Design the fixed housing in which the steered rear wheels' vertical kingpin turns. Heights are from the underside of the chassis' support plate.

- The support plate is 20 mm thick with a 90 mm hole. A second plate, from 218 to 230 mm, has an 88 mm hole. The housing enters from below and is carried at the support plate only.
- Lower bearing 32010, 80 mm outside: its cup must slide, and pushes up through a 10 mm spacer on an annular load cell 54 × 80 × 26, whose top is at 46 mm.
- Upper bearing 30207, 72 mm outside: its cup's lower face is at 196 mm, and its cage stands out 2 mm below.
- Lip seals of 80 and 72 mm outside close the ends. The kingpin is 50 mm thick at most between the bearings.
- The cell's plug leaves forward at 33 mm.
- Load: 8 kN standing, twice that in jolts; mud and water.
- 150 a year.

All the weight must pass through the load cell, so the housing gives it a shoulder at 46 mm, where an 80.04 mm seat steps down to a 60 mm bore. At 16 kN the shoulder sees about 7.4 MPa. The seat's 0.04 mm of play lets the cup slide.

The upper seat is 71.96 mm for a press fit. Below it, a recess 64 mm wide and 4 mm deep gives the cage more room. Both seats run out to the ends, so the seals share them.

It is turned from S355 tube, 254 mm long. The body is 88 mm outside, which leaves a 4 mm wall and 1 mm clear all round in the support plate. Above the cell it steps to 82 mm and clears the upper plate by 3 mm, so that plate carries nothing.

A flange is welded round the foot. The seats are bored afterwards, since welding would distort so thin a wall. A 10 mm hole lets the plug through. Left open, the gap round the plug would let water in between the lip seals, so it is filled with silicone sealant at assembly, once the housing is bolted up and the plug is in. The silicone is a neutral-cure one, since the acid kind rusts steel. Whoever unplugs the cell cuts the sealant out and renews it afterwards.

CAD program (build123d, mm):

```python
"""Kingpin housing. z runs up from the ground, with the support plate's underside at z = 430; forward is -x."""

import math
from functools import cache
from build123d import *

TAPER_PRESS = 0.04
CUP_SLIDE = 0.04  # of the bearing cup that bears on the load cell
KINGPIN_STEPS = (400, 420, 640, 654, 664)
LOWER_BEARING, UPPER_BEARING, UPPER_CUP_Z = (50, 80, 20, 20, 15.5), (35, 72, 18.25, 17, 15), 626  # ISO 355 32010 and 30207: bore, outside, whole width, cone, cup
CAGE_ROOM = (72, 4)
CELL_SPACER_T = 10
HOUSING_D = 88
HOUSING_BORE = 60
HOUSING_Z = (408, 662)
HOUSING_NECK = 82
HOUSING_STEP = 484
LOAD_CELL, CELL_LEAD = (54, 79.8, 26), (463, 10)  # it weighs the tail; height and size of its plug's hole
ALONG_X = (0, 90, 0)


def rounded(points, plane=Plane.XY):
    """A face through corners (x, y) or (x, y, radius)."""
    turns = []
    for before, corner, after in zip(points[-1:] + points[:-1], points, points[1:] + points[:1]):
        here, radius = Vector(*corner[:2]), corner[2] if len(corner) > 2 else 0
        u, v = (Vector(*before[:2]) - here).normalized(), (Vector(*after[:2]) - here).normalized()
        half = math.acos(max(u.dot(v), -1)) / 2
        leg = radius / math.tan(half)
        turns.append((here + u * leg, here + (u + v).normalized() * (radius / math.sin(half) - radius), here + v * leg) if radius else (here,))
    with BuildSketch() as sketch:
        with BuildLine():
            for turn, following in zip(turns, turns[1:] + turns[:1]):
                if len(turn) == 3:
                    ThreePointArc(*turn)
                if (following[0] - turn[-1]).length > 1e-6:
                    Line(turn[-1], following[0])
        make_face()
    face = sketch.face()
    return plane * (face if face.normal_at().Z > 0 else -face)


def half_section(points):
    """The half section (radius, z) of a turned piece, for revolving about z."""
    return rounded(points, Plane.XZ)


def drill_wall(places, diameter, wall):
    """Holes through one wall, each from its place on the skin inward."""
    with Locations(*places):
        Cylinder(diameter / 2, 2 * wall + 2, mode=Mode.SUBTRACT)


SPACER_Z = KINGPIN_STEPS[1] + LOWER_BEARING[2]
CELL_Z = SPACER_Z + CELL_SPACER_T
HOUSING_SEATS = [(LOWER_BEARING[1] + CUP_SLIDE, CELL_Z + LOAD_CELL[2] - HOUSING_Z[0]), (UPPER_BEARING[1] - TAPER_PRESS, HOUSING_Z[1] - UPPER_CUP_Z)]  # bore, depth


@cache
def make_kingpin_housing():
    r, neck, (low, high), bore, room = HOUSING_D / 2, HOUSING_NECK / 2, HOUSING_Z, HOUSING_BORE / 2, CAGE_ROOM[1]
    lower, upper = ([(outside, 1), (outside - 1, 0), (d / 2 + 1, 0), (d / 2, 1), (d / 2, depth)] for outside, (d, depth) in zip((r, neck), HOUSING_SEATS))
    seat, depth = upper[-1]
    lower += [(bore, lower[-1][1])]
    upper += [(seat - room, depth), (seat - room, depth + room), (bore, depth + room)]
    with BuildPart() as housing:
        revolve(half_section([(x, low + z) for x, z in lower] + [(x, high - z) for x, z in upper[::-1]] + [(neck, HOUSING_STEP + r - neck), (r, HOUSING_STEP)]), Axis.Z)
        drill_wall([Location((-r, 0, CELL_LEAD[0]), ALONG_X)], CELL_LEAD[1], r - LOWER_BEARING[1] / 2)  # filled round the plug with neutral-cure silicone at assembly
    return housing.part


result = make_kingpin_housing()
```
